- One side of the fork at a robot's joint, opposite the driven side. It turns freely on the servo's rear axle.
- Datum: joint axis, at the servo's middle plane. The servo's case reaches out to 15 mm.
- Bearing: 8 mm outside, 4 mm wide, with a flange of 9.5 × 0.9 mm that lies between 15.6 and 16.5 mm.
- Fork bar: its end face lies at 16.5 mm. It has a pilot for a 2.6 mm screw, 23 mm from the axis, and beside it, 5 mm to each side, holes of 2.94 mm, 2.4 mm deep. The next link starts 26.5 mm from the axis.
- Two flat servo leads, each 1.4 mm thick, cross the arm and must stay put as the joint moves.
- Load: up to 52 N across the bearing, from a stalled servo of 1.37 N m. No backlash.
- 8,000 a year.

At 8,000 a year a mould pays, and it puts bearing seat, pegs and lead hook into one piece. Glass-filled nylon gives the stiffness.

The bore is 8.1 mm with six crush ribs standing in to 7.92 mm. They take up moulding scatter and still grip the bearing.

Two 3 mm pegs push into the 2.94 mm holes, so the screw only clamps. Bearing load at 23 mm puts 52 × 23 / 10 = 120 N on each peg, or 17 MPa in shear. The arm is 16 mm wide and 4 mm thick, with a shallow pocket inside. The root ends 0.4 mm short of the next link, which leaves room for the gate mark.

The hook leaves 3.2 mm for two leads. Its lip stands 1.2 mm over the arm's face, so each lead is pressed in and can't drift out. The window under it lets the mould form its underside without a slide.

The part in CadQuery (millimetres):

```python
"""Idler arm. Its inner face, z = 0, lies 16.5 mm from the servo's middle plane, and z points away from the servo."""

import cadquery as cq

BEARING_D = 8
SEAT_BORE, SEAT_RIBS = BEARING_D + 0.1, BEARING_D - 0.08      # six crush ribs take up the moulding's scatter
CLEAR_26 = 2.8
DRAFT = 1
ARM, ARM_W, ARM_T = 23, 16, 4               # from the shaft to the screw in the fork bar
BASE_T = 7
FORK = ARM + BASE_T / 2                     # from the shaft to the next link's face, which the fork bar is screwed to
ARM_END = FORK - 0.4                        # an arm's root, with its gate, stays clear of that face
PEG_D = 3
PEG_L = 2
PEG_Y = 5
HOOK_X, HOOK_W, HOOK_GAP = 13, 5, 3.2       # the hook on an idler arm takes two flat leads


def pad(x0, x1, y0, y1, radius=0):
    """A rectangle between these edges."""
    sketch = cq.Sketch().push([((x0 + x1) / 2, (y0 + y1) / 2)]).rect(x1 - x0, y1 - y0).reset()
    if radius:
        sketch = sketch.vertices().fillet(radius).reset()
    return sketch


def arm_blank():
    """What both arms of a fork share: the hub at the origin, the root along x, the inner face on z = 0."""
    outline = (
        pad(0, ARM_END, -ARM_W / 2, ARM_W / 2)
        .circle(ARM_W / 2)
        .clean()
        .vertices(">X")
        .fillet(1.5)
        .reset()
    )
    pocket = cq.Workplane("XY").placeSketch(pad(7, ARM - 5, -5.5, 5.5, 2)).extrude(1.6, taper=5)
    pegs = (
        cq.Workplane("XY")
        .pushPoints([(ARM, -PEG_Y), (ARM, PEG_Y)])
        .circle(PEG_D / 2)
        .extrude(-PEG_L)
    )
    screw_hole = cq.Workplane("XY").moveTo(ARM, 0).circle(CLEAR_26 / 2).extrude(ARM_T)
    return (
        cq.Workplane("XY")
        .placeSketch(outline)
        .extrude(ARM_T, taper=3 * DRAFT)
        .faces(">Z")
        .edges()
        .chamfer(0.6)
        .cut(pocket)
        .union(pegs)
        .edges("<Z")
        .chamfer(0.3)
        .cut(screw_hole)
    )


def bearing_seat():
    """A bore with crush ribs, and a lead-in on the side of the bearing's flange."""
    ribs = (
        cq.Workplane("XY")
        .polarArray(SEAT_RIBS / 2 + 0.5, 30, 360, 6)
        .circle(0.5)
        .extrude(ARM_T)
    )
    lead_in = cq.Workplane(obj=cq.Solid.makeCone(SEAT_BORE / 2 + 0.3, SEAT_RIBS / 2 - 0.1, 0.55))
    return cq.Workplane("XY").circle(SEAT_BORE / 2).extrude(ARM_T).cut(ribs).union(lead_in)


def hook_window():
    """The way through the idler arm for the steel that forms the hook's underside."""
    return (
        cq.Workplane("XY")
        .placeSketch(pad(HOOK_X - 4, HOOK_X + 2.8, -HOOK_W / 2 - 0.3, HOOK_W / 2 + 0.3))
        .extrude(ARM_T + HOOK_GAP)
    )


hook = (                                                    # the flat lead is pressed in past the lip
    cq.Workplane("XZ", origin=(HOOK_X, 0, ARM_T))
    .polyline([(2.8, 0), (4.4, 0), (4.3, HOOK_GAP + 0.5), (3.6, HOOK_GAP + 1.2), (-3.2, HOOK_GAP + 1.2), (-3.8, HOOK_GAP + 0.6), (-3.8, 1.2),
               (-3.2, 1.2), (-2.4, HOOK_GAP), (2.8, HOOK_GAP)])
    .close()
    .extrude(HOOK_W / 2, both=True)
)

result = arm_blank().cut(bearing_seat()).cut(hook_window()).union(hook)
```
